- Joins a swivel castor to the tail of a rocking suspension arm under a vehicle. Two per vehicle, 400 a year.
- Datum: the castor's swivel axis, at the level of its mounting face. The arm's top lies at the same level.
- Castor: plate 80 square and 4 thick, hung from below by four M6 screws, 60 apart both ways.
- Arm: 38 wide, ends 73 ahead of the datum. Two M8 screws come up through it, 83 and 103 ahead, and reach 8 above its top.
- Castor force on a level floor: up to 600 N upward at 22 behind the swivel axis, or 700 N at 22 ahead of it.
- The arm rocks 2.5° each way about a pivot 135 ahead and 15 below.
- A fork stands across the arm, its rear face 117 ahead. A fixed shelf lies 20 above.
- Floor dust and damp.

Arm and castor present their faces at one level with a gap between them, so a flat plate across both is enough. I laser-cut it from 7.94 mm S355, tap it in a jig and zinc plate it.

The castor pushes up, so the plate hangs on its M8 screws and bends at the rear one. There the moment is 600 N × 105 mm = 63 N m. Across 80 mm less the 8 mm hole that gives 83 MPa, about a quarter of the yield strength, which leaves room for bumps.

More thickness would cost room above. At full rock the rear edge rises 7.6, and 4.4 then remain under the shelf.

The plate is 155 long: it starts 2 behind the fork, which leaves it free to rock, and ends with the castor's own plate. All six holes are threaded, so every screw goes in from below and no nut has to be held under the shelf.

The part in CadQuery (millimetres):

```python
"""Caster pad. The origin lies 325 ahead of the castor's swivel axis, at the level of its mounting face; x points to the rear, z up."""

import cadquery as cq

SIDES = (-1, 1)


def grid(a, b, x=0, y=0):
    """Four places, a and b to each side of (x, y)."""
    return [(x + i * a, y + j * b) for i in SIDES for j in SIDES]


CASTER_X = 325
CASTER_HOLES = grid(30, 30)
CASTER_PLATE = 80
PAD_X = 210
PAD_T = 7.94
PAD_R = 10
PAD_SCREW_XS = (222, 242)


def make_caster_pad():
    length = CASTER_X + CASTER_PLATE / 2 - PAD_X
    return (
        cq.Workplane("XY", origin=(PAD_X, 0, 0))
        .box(length, CASTER_PLATE, PAD_T, centered=(False, True, False))
        .edges("|Z")
        .fillet(PAD_R)
        .faces(">Z")
        .workplane(origin=(CASTER_X, 0, 0))
        .pushPoints(CASTER_HOLES)
        .hole(6)
        .faces(">Z")
        .workplane(origin=(0, 0, 0))
        .pushPoints([(x, 0) for x in PAD_SCREW_XS])
        .hole(8)
    )


result = make_caster_pad()
```
